- Vertical pivot of an 800 mm turntable in a blasting cabinet, turned by hand.
- Datum: underside of the lower bearing, on the axis; z up.
- Two 25 × 52 × 15 ball bearings sit in a fixed hub, at z = 0 to 15 and 57 to 72.
- A shaft seal for 32 mm sits at z = 73 to 80. The hub ends at z = 80 and is 70 mm across there.
- The table is a 6 mm mild steel plate with a 20.4 mm hole and its underside at z = 121. Four ribs below it end 25 mm from the axis, from z = 86 up. Plate and ribs are to be welded to the spindle.
- Load: 500 N at the table's rim.
- Grit rains on the hub.
- The table must lift out with the spindle.
- 40 a year.

500 N at 400 mm is 200 N m. On the 25 mm shaft the bearings dictate, that makes 130 MPa at the upper bearing. S235 bar thick enough for the disc yields at 215, so it holds, and unlike a harder steel it welds to the table without special care.

The spindle is turned from bar in steps:

- A 24.99 mm shaft slides into both bearings, with a circlip groove just below the lower one. Take the clip off and the table lifts out.
- A 32 mm land bears on the upper bearing and runs in the seal.
- A 76 mm disc, 5 mm thick, roofs the hub 1 mm above its top and throws grit clear of the seal.
- A 50 mm collar meets the ribs.
- A 20 mm stub centres the table and stops 1 mm below its top face, which leaves room for a weld.

CAD program (CadQuery, mm):

```python
"""Spindle. Slides into both bearings, so that the table lifts out; its disc roofs the hub and throws the grit off the seal"""

import cadquery as cq

TABLE_T = 6
TABLE_TOP = 1032
SKIRT_H = 35
SPINDLE_D = 25
COLLAR_D = 50
HUB_D = 70
HUB_LOW = 905
HUB_TOP = 985
TABLE_BEARING = (25, 52, 15)
TABLE_SEAL = (32, 52, 7)
TOP_BEARING = HUB_TOP - TABLE_SEAL[2] - 1 - TABLE_BEARING[2]


def turned(d, z0, z1, corners, edge=0.4):
    """A turned step of diameter d from z0 to z1, with its outer corners chamfered."""
    return cq.Workplane("XY", origin=(0, 0, z0)).circle(d / 2).extrude(z1 - z0).edges(corners).chamfer(edge)


shoulder, disc, top = TOP_BEARING + TABLE_BEARING[2] - HUB_LOW, HUB_TOP + 1 - HUB_LOW, TABLE_TOP - TABLE_T - HUB_LOW

spindle = (
    turned(SPINDLE_D - 0.01, -5, shoulder, "<Z")
    .union(turned(TABLE_SEAL[0], shoulder, disc, "<Z"))
    .union(turned(HUB_D + 6, disc, top - SKIRT_H, "%CIRCLE"))
    .union(turned(COLLAR_D, top - SKIRT_H, top, ">Z"))
    .union(turned(20, top, top + TABLE_T - 1, ">Z"))
)

# Ring groove with chamfered lips
r, floor = (SPINDLE_D - 0.01) / 2, 23.9 / 2
lip = 0.4 * (r - floor)
groove = (
    cq.Workplane("XZ")
    .polyline([
        (floor, -1.7),
        (r - lip, -1.7),
        (r + lip, -1.7 - 2 * lip),
        (r + lip, -0.2 + 2 * lip),
        (r - lip, -0.2),
        (floor, -0.2),
    ])
    .close()
    .revolve(360, (0, 0, 0), (0, 1, 0))
)

result = spindle.cut(groove)
```
